Two spring-loaded clutch drivers face each other inside a tapping head. This part keeps them 5 mm apart, so that the spindle's pins can idle between them.

It turns with the aluminium housing and seats on a shoulder there, which is zero; plus runs toward the tap. The shoulder is 25 mm inside and 36 mm outside, with 9 mm of metal behind it. The 36 mm bore goes on to 3.5 mm.

The forward driver rests at zero and turns with the housing. Its body is 16.5 mm across and its three lugs reach a 10 mm radius. As the pins leave it under load they drag it against this part with about 870 N × 0.12 = 104 N.

The reverse driver, of the same outline, rests at 5.0 mm on a steel shim ring, 17 x 24 x 1 mm. It turns at up to 5,500 rpm relative to the housing and presses with 4.9 N. Its sleeve, 22.5 mm across, ends at 5.3 mm, and the gear carrier at 10.1 mm.

The pins sweep a 16 mm circle. Greased; 1,500 a year.

The fast side sets the material: the steel shim ring can turn against this part at up to 5,500 rpm, so the spacer is turned from CuSn12 bronze.

It is 4.8 mm thick. A recess 0.8 mm deep and 24.3 mm wide keeps the shim ring centred and lets it stand 0.2 mm proud, which puts its face at 5.0 mm. The spacer itself stays 0.5 mm clear of the sleeve.

The 17.2 mm bore passes the pins with 0.6 mm all round, and still leaves each lug of the forward driver 1.4 mm to rest on.

The forward driver's drag pulls the spacer off its shoulder, so two M2.5 cap screws hold it. Each carries 52 N, or 52 / 3.4 mm² = 15 MPa. Their 2.9 mm holes lie on a 15 mm radius, which leaves 1.4 mm to the recess and 1.5 mm to the rim. The heads end 2.8 mm short of the carrier.

The outside is 35.96 mm, a slip fit that centres it in the housing.

The model, in FreeCAD:

```python
"""Spacer, from its recessed face toward the tap; z runs to the shoulder, which it meets at SPACER_L.

The Z_ stations run the same way, but from the housing's mouth.
"""

import FreeCAD as App
import Part
from FreeCAD import Vector

BREAK = 0.3  # broken edges
RUN = 0.04  # play of running and slip fits
NEUTRAL = 1.5
DRIVE_PIN_D = 3.5
REVERSE_L = 6
THRUST_BORE, THRUST_D, THRUST_T = 17, 24, 1  # shim ring DIN 988
Z_REVERSE = 20.5
Z_THRUST = Z_REVERSE + REVERSE_L
Z_MOUNT = Z_THRUST + DRIVE_PIN_D + NEUTRAL
SPACER_D = 36
SPACER_L = 4.8
BOLTS = 2
BOLT_R = 15
BOLT_ANGLE = 90
BOLT_CLEAR = 2.9
RECESS = SPACER_L - (Z_MOUNT - Z_THRUST - THRUST_T)
SPACER_OUT = [(SPACER_D - RUN, 0), (SPACER_D - RUN, SPACER_L, BREAK)]
SPACER_IN = [(THRUST_D + 0.3, 0), (THRUST_D + 0.3, RECESS), (THRUST_BORE + 0.2, RECESS), (THRUST_BORE + 0.2, SPACER_L)]


def section(outside, inside=None):
    """Half section of a turned piece, solid if it has no inside."""
    rows = outside + (inside or [(0, outside[0][1]), (0, outside[-1][1])])[::-1]
    corners = [Vector(d / 2, 0, z) for d, z, *_ in rows]
    points = []
    for i, row in enumerate(rows):
        corner = corners[i]
        if len(row) == 3:
            for neighbour in (corners[i - 1], corners[(i + 1) % len(corners)]):
                points.append(corner + (neighbour - corner).normalize() * row[2])
        else:
            points.append(corner)
    return Part.Face(Part.makePolygon(points + points[:1]))


BOLT_PLACES = [
    App.Rotation(Vector(0, 0, 1), BOLT_ANGLE + 360 * i / BOLTS).multVec(Vector(BOLT_R, 0, 0)) for i in range(BOLTS)
]

spacer = section(SPACER_OUT, SPACER_IN).revolve(Vector(0, 0, 0), Vector(0, 0, 1), 360)
for place in BOLT_PLACES:
    spacer = spacer.cut(Part.makeCylinder(BOLT_CLEAR / 2, SPACER_L + 2, place - Vector(0, 0, 1)))

result = spacer
Part.show(result)
```
